- Leads heat from six power transistors into a flat aluminium cover, and insulates them from it.
- Datum: the cover's inner face and the motor's axis, with angles from +x.
- Transistor faces: 3.3 mm square, 0.8 mm above the cover.
- They stand in pairs beside three rays at 158°, 176° and 194°: 28.4 and 32.6 mm out along the ray, and 4 mm to its left.
- Heights vary with soldering, and the transistors must not be pressed hard.
- Supply 12 to 40 V, with surges to 65 V.
- The cover is taken off for repairs, and the pad should stay on it.
- 1,000 a year.

Six soldered parts never end at one height, so the pad must be soft. I use ceramic-filled silicone, 1 mm thick. The 0.8 mm gap squeezes it by a fifth, enough to touch every transistor without loading the solder much.

One piece is quicker to place than six. The transistors' corners lie between radii 26.9 and 34.7 mm and between about 162° and 206°. The pad is therefore a ring sector from radius 26.5 to 35 mm and from 160° to 206°. It ends almost flush with the last transistor, so it has to be placed with care.

Corners are rounded to 1 mm so that they do not lift. A steel-rule die cuts the outline from sheet cheaply. The material's own tack holds it on the cover.

CAD program (OpenSCAD, mm):

```openscad
// Thermal pad. Drawn as cut; the cover squeezes it by a fifth against the MOSFETs.

$fn = 360;

PAD_T = 1;
PAD_ID = 53;
PAD_OD = 70;
PAD_ANGLES = [160, 206];
PAD_CORNER_R = 1;

// The point so far out along a ray.
function polar(radius, angle) = radius * [cos(angle), sin(angle)];

module outline() {
    offset(r = PAD_CORNER_R)
        offset(delta = -PAD_CORNER_R)
            intersection() {
                difference() {
                    circle(d = PAD_OD);
                    circle(d = PAD_ID);
                }
                polygon([[0, 0], for (angle = PAD_ANGLES) polar(PAD_OD, angle)]);
            }
}

module pad() {
    linear_extrude(height = PAD_T)
        outline();
}

pad();
```
